Design the middle housing of a servo motor. It holds the stator core, takes 8.36 Nm peak from it and leads its heat away, at up to 100 °C.

Datum: shaft axis and the frame's front face; y points to the cable side.
- Core: steel, 76.09 mm across, from −3 to 47 mm.
- Neighbours at 0 and 55 mm: four flats 79.6 mm across and 51.6 mm wide, round wall of radius 39.3 mm between; the frame is flush with them.
- The frame goes on from the rear, over parts reaching 35.8 mm from the axis. Nine feet behind the core, 6 mm wide, at 37° and every 40°, reach 36.3 mm, up to z 49.
- On radius 41.75 mm: M4 through-screws at 31.5° and every 90°; a 3 mm pin in front at 148.5°; 4 mm dowels behind at 238.5° and 328.5°. Pin and dowels enter 5 mm.
- On the +y flat: M2 at x −15.5, z 43.3, entering 3 mm; M3 earth screw at x −12.5, z 50.8, also 3 mm.

Liquid resin fills the inside and must not reach any thread. We need 60,000 a year.

The section is nearly constant, so I extrude it in 6063-T6 with the four screw channels included, saw it to 55 mm and bore it. The seat is 76 mm for 47.8 mm of length. That gives 0.09 mm of shrink on the core, through a wall of 1.8 mm at the middle of each flat.

The earth screw is the awkward spot. The extruded bore of 75.2 mm would leave 4.3 mm of wall there, but three millimetres of engaged thread need a hole drilled 4.6 mm deep. It would open into the resin. I add a rounded bead inside the extrusion under the screw. Boring removes it along the core and leaves it for the last 7.2 mm, with its crest cut to 72.2 mm diameter. At least 0.8 mm of metal then closes the hole, and the crest still clears the 35.8 mm parts by 0.3 mm and the nearest foot by 0.7 mm. Lead-ins at the seat and the crest guide the hot frame on.

CAD program (CadQuery, mm):

```python
"""Frame."""

import math
import cadquery as cq

FLANGE = 80
FLAT_W = 52  # each of the four flats, between the corner reliefs
EDGE_R = 1.5
WALL_SET_IN = 0.5  # of the round wall in the reliefs, under the flats: DIN 974-1 room for the heads of the M6 bolts through the motor's front flange
FRONT_L = 23
FRAME_L = 55
BODY_FLATS = 79.6  # across the flats, where the front bracket's draft ends
LEAD_IN = 0.5
TIE_CIRCLE = 83.5
TIE_ANGLE = 31.5
DOWEL_D = 4
DOWEL_IN = 5
DOWEL_ANGLE = 270 - TIE_ANGLE
SPRING_PIN_D, SPRING_PIN_L = 3, 10  # ISO 8752: clocks the frame on the front bracket
CLEAR = {2.2: 2.5, 3: 3.4, 4: 4.5}  # clearance holes
FRAME_BORE = 76
EXTRUDED_BORE = 75.2  # of the frame, before the core's seat is bored
CAP_X, CAP_Z = -6.5, 76  # middle of the cable cap on the +y flat; its z counts from the motor's flange face, FRONT_L in front of the frame
CAP_SCREWS = ((-9.7, -9), (9.7, -9), (9.7, 9))  # along and across the cap; only the first enters the frame
CAP_TAPPED, CAP_DRILLED = 3.6, 4.2  # blind, for the M2 screw
EARTH_AT = (-2.2, -6)
EARTH_TAPPED, EARTH_DRILLED = 3.8, 4.6  # blind, so that the potting stays out of the thread
BEAD_D, BEAD_DEPTH, BEAD_ROOT_R = 5.2, 3.4, 0.8  # extruded in the frame's bore under the earth screw, its middle so far below the flat
BEAD_L, BEAD_BORE = 7.2, 72.2  # what boring leaves of it behind the core; its crest passes the parts that reach 35.8 from the axis
FRAME_SEAT_L = FRAME_L - BEAD_L


def polar(radius, angle):
    return radius * math.cos(math.radians(angle)), radius * math.sin(math.radians(angle))


def around(circle, count, start):
    return [polar(circle / 2, start + k * 360 / count) for k in range(count)]


TIES = around(TIE_CIRCLE, 4, TIE_ANGLE)
FREE_CORNERS = around(TIE_CIRCLE, 4, DOWEL_ANGLE)
DOWELS, SPRING_PIN = FREE_CORNERS[:2], FREE_CORNERS[3]  # in neighbouring corners, so that the parts behind the frame go on one way only


def body(flats, length):
    """Four flats, with the round stator wall showing in the reliefs between them."""
    width = FLAT_W - (FLANGE - flats)
    return (
        cq.Workplane("XY")
        .circle(flats / 2 - WALL_SET_IN)
        .extrude(length)
        .union(cq.Workplane("XY").rect(flats, width).extrude(length))
        .union(cq.Workplane("XY").rect(width, flats).extrude(length))
        .edges("|Z")
        .fillet(EDGE_R)
    )


def frame_hollow():
    """The bore as extruded, with the bead that closes the earth screw's hole."""
    bead = (
        cq.Workplane("XY")
        .center(CAP_X + EARTH_AT[1], BODY_FLATS / 2 - BEAD_DEPTH)
        .circle(BEAD_D / 2)
        .extrude(FRAME_L)
    )
    return (
        cq.Workplane("XY")
        .circle(EXTRUDED_BORE / 2)
        .extrude(FRAME_L)
        .cut(bead)
        .edges("|Z")
        .filter(lambda e: e.Center().y > EXTRUDED_BORE / 4)
        .fillet(BEAD_ROOT_R)
    )


def frame_bore_corners():
    """The core's seat, then the bead's crest, each with its lead-in."""
    bore, crest = FRAME_BORE / 2, BEAD_BORE / 2
    return [(bore + 0.3, 0), (bore, 0.8), (bore, FRAME_SEAT_L), (crest + LEAD_IN, FRAME_SEAT_L), (crest, FRAME_SEAT_L + LEAD_IN), (crest, FRAME_L)]


ties = cq.Workplane("XY").pushPoints(TIES).circle(CLEAR[4] / 2).extrude(FRAME_L)
bore = (
    cq.Workplane("XZ")
    .polyline([(0, 0), *frame_bore_corners(), (0, FRAME_L)])
    .close()
    .revolve(360, (0, 0, 0), (0, 1, 0))
)
spring_pin = (
    cq.Workplane("XY")
    .pushPoints([SPRING_PIN])
    .circle(SPRING_PIN_D / 2)
    .extrude(SPRING_PIN_L / 2 + 0.5)
)
back = cq.Workplane("XY", origin=(0, 0, FRAME_L))
cap = cq.Workplane(cq.Plane(origin=(CAP_X, BODY_FLATS / 2, CAP_Z - FRONT_L), xDir=(0, 0, 1), normal=(0, 1, 0)))

result = (
    body(BODY_FLATS, FRAME_L)
    .cut(frame_hollow())
    .cut(ties)
    .cut(bore)
    .cut(spring_pin)
    .copyWorkplane(back)
    .pushPoints(DOWELS)
    .hole(DOWEL_D, DOWEL_IN + 0.5)
    .pushPoints(DOWELS)
    .hole(DOWEL_D - 0.2, DOWEL_IN + 1.5)
    .copyWorkplane(cap)
    .pushPoints([CAP_SCREWS[0]])
    .hole(2, CAP_TAPPED)
    .pushPoints([CAP_SCREWS[0]])
    .hole(1.6, CAP_DRILLED)
    .pushPoints([EARTH_AT])
    .hole(3, EARTH_TAPPED)
    .pushPoints([EARTH_AT])
    .hole(2.5, EARTH_DRILLED)
)
```
